A floor robot drives on two wheels, and this is the tyre. It has to grip wet tiles, carpet and the edges of door thresholds up to 15 mm high, and run quietly on hard floors.

Datum: the wheel's centre. The hub's rim is glass-filled nylon, 24 mm wide, 62 mm across in the middle and 61.7 mm at its edges. The axle runs 38 mm above the floor. The wheel well leaves a radius of 40 mm, and 13 mm to each side of the middle plane, where a gearbox begins.

One wheel may carry 56 N. The drive gives 0.42 N·m in normal running and 1 N·m at its peak, and the tyre must not creep on the rim. Quantity: 400,000 a year.

At its peak the drive pushes with 1 / 0.038 = 26 N, so I want a soft tread that can't slip on its hub. TPU moulded directly over the nylon rim does both, and saves fitting a tyre by hand.

The outside is 76 mm across and 24 mm wide. For edges and carpet it has blocks 2.8 mm high, 20 to a row; 4.2 mm of rubber remain under the gaps. One row of blocks would thump on tiles. Two rows, 14.5 and 9.5 mm wide, are staggered by half a pitch. Each block spans 11.8° of the 18° pitch, so a block of one row always bridges the gap in the other.

The mould parts where the rows meet, and each row draws off to its own side. The blocks of the wide row have two shallow grooves each, and both flanks have a ring of 40 small pockets, 2.5 mm deep.

The model, in CadQuery:

```python
"""Tyre."""

from math import cos, hypot, radians, sin, tan
import cadquery as cq

DRAFT = 0.6
WHEEL_D = 76
TYRE_W = 24
RIM_R = 31
TREAD_BLOCKS = 20
WIDE_ROW = 14.5


def polar(r, angle):
    return r * cos(radians(angle)), r * sin(radians(angle))


def make_row(width):
    """A row of tread blocks from its sidewall at z = 0 up to the seam, with a groove on +x."""
    r, pitch = WHEEL_D / 2, 360 / TREAD_BLOCKS
    inset = width * tan(radians(DRAFT))
    body = (
        cq.Workplane("XZ")
        .polyline([(0, 0), (r - inset, 0), (r, width), (0, width)])
        .close()
        .revolve(360, (0, 0, 0), (0, 1, 0))
    )

    # the groove is widest at the sidewall and narrows towards the seam
    x0, y0 = polar(r - 2.8, pitch / 2 - 7)
    x1, y1 = polar(r, pitch / 2 - 5.9)
    slope = (y1 - y0) / (x1 - x0)

    def flank(x):
        return y0 + slope * (x - x0) + inset * hypot(1, slope)

    floor, outside = x0 - inset, r + 4
    groove = (
        cq.Workplane("XY")
        .polyline([
            (floor, -flank(floor)),
            (outside, -flank(outside)),
            (outside, flank(outside)),
            (floor, flank(floor)),
        ])
        .close()
        .extrude(width, taper=DRAFT)
        .val()
    )
    for k in range(TREAD_BLOCKS):
        body = body.cut(
            cq.Workplane(obj=groove.rotate(cq.Vector(0, 0, 0), cq.Vector(0, 0, 1), k * pitch))
        )
    return body


def make_tyre():
    half, r, pitch = TYRE_W / 2, WHEEL_D / 2, 360 / TREAD_BLOCKS
    seam = WIDE_ROW - half

    wide = make_row(WIDE_ROW).rotate((0, 0, 0), (0, 0, 1), pitch / 2).translate((0, 0, -half))
    narrow = make_row(half - seam).mirror("XY").translate((0, 0, half))
    tyre = wide.union(narrow)

    bore = (
        cq.Workplane("XZ")
        .polyline([(0, -half), (RIM_R - 0.15, -half), (RIM_R, 0), (RIM_R - 0.15, half), (0, half)])
        .close()
        .revolve(360, (0, 0, 0), (0, 1, 0))
    )
    tyre = tyre.cut(bore)

    for d in (-2.2, 2.2):
        tyre = tyre.cut(
            cq.Workplane("XY", origin=(0, 0, -half - 1))
            .polarArray(r, d, 360, TREAD_BLOCKS)
            .rect(1.2, 0.7)
            .extrude(seam + half, taper=DRAFT)
        )

    for z in (half - 2.5, -half - 1):
        tyre = tyre.cut(
            cq.Workplane("XY", origin=(0, 0, z))
            .polarArray(RIM_R + 2.1, 0, 360, 2 * TREAD_BLOCKS)
            .rect(1.5, 3)
            .extrude(3.5)
        )
    return tyre


result = make_tyre()
```
